We need the lining for the trough that carries a wearer's upper arm in a work assist exoskeleton. Take the arm's axis as datum. The trough is a rigid half-round of 52 mm inside radius, 70 mm long. One edge ends 10° below the horizontal, the other about 27° above it; the top is open. The pad is glued in. Arms measure 290 to 360 mm round and taper toward the elbow. The trough lifts with up to 53 N, for hours at a time, over work clothes, in sweat and rain. Neither the trough's ends nor its edges may be felt. Quantity: 200 a year.

The load is small: 53 N over roughly 92 × 70 mm is about 8 kPa, so 6 mm of foam is enough. It must be closed-cell, so that it soaks up neither sweat nor rain. It leaves a bed of 46 mm radius, which matches the thinnest arm; thicker arms lie in the open top.

The pad is 76 mm wide and stands 3 mm past each end of the trough. It wraps 260°, from 30° above the horizontal on the low side to 50° above it on the high side, so it also runs on past both edges. If it ended at 30° on the high side too, it would pass that edge by less than 3 mm, which is too little for thick arms: one of 360 mm is 115 mm across, 23 mm wider than the bed, and would bulge over the bare edge. At 50°, nearly 20 mm of loose foam folds over the edge. There is no gap at 30°, where it would lie over the edge.

A plain strip would bridge the arm's taper. Ten gaps, about 2.6 mm wide and 20 mm deep, are therefore cut into each long edge. They are 20° apart, but one is left out between the first and the second from the low side: it would lie right on the trough's low edge and leave 17 mm of it bare at each end. Glued to a rigid trough, the ribs between them cannot bend, but each is pressed down separately, so the pad follows the taper as far as the foam gives. A 36 mm spine holds the pad together for gluing. It is cut flat, 222 mm long, and laid into the curve, so it needs no forming tool.

CAD program (CadQuery, mm):

```python
"""Arm pad. The arm's axis is z, with the middle of the pad's width at z = 0; y is up."""

import math
import cadquery as cq

ARM_R = 52
ARM_CUFF_L = 70
ARM_PAD_T = 6


def polar(r, angle):
    return (r * math.cos(math.radians(angle)), r * math.sin(math.radians(angle)))


ARM_PAD_FROM, ARM_PAD_SWEEP, ARM_PAD_W, RIB_GAP, RIB_DEPTH = 150, 260, ARM_CUFF_L + 6, 3, 20
RIB_STEPS = [20, *range(60, 240, 20)]  # none at 40 and 240, where the trough's edges lie
ARM_PAD_MID, ARM_PAD_TO = ARM_PAD_FROM + ARM_PAD_SWEEP / 2, ARM_PAD_FROM + ARM_PAD_SWEEP
ARM_PAD_INNER_R = ARM_R - ARM_PAD_T

pad = (
    cq.Workplane("XY")
    .moveTo(*polar(ARM_R, ARM_PAD_FROM))
    .threePointArc(polar(ARM_R, ARM_PAD_MID), polar(ARM_R, ARM_PAD_TO))
    .lineTo(*polar(ARM_PAD_INNER_R, ARM_PAD_TO))
    .threePointArc(polar(ARM_PAD_INNER_R, ARM_PAD_MID), polar(ARM_PAD_INNER_R, ARM_PAD_FROM))
    .close()
    .extrude(ARM_PAD_W / 2, both=True)
)

for step in RIB_STEPS:
    gap = [(0, 0), *(polar(2 * ARM_R, ARM_PAD_FROM + step + s * RIB_GAP / 2) for s in (-1, 1))]
    for s in (-1, 1):
        pad = pad.cut(
            cq.Workplane("XY", origin=(0, 0, s * (ARM_PAD_W / 2 - RIB_DEPTH)))
            .polyline(gap)
            .close()
            .extrude(s * ARM_PAD_W)
        )

result = pad
```
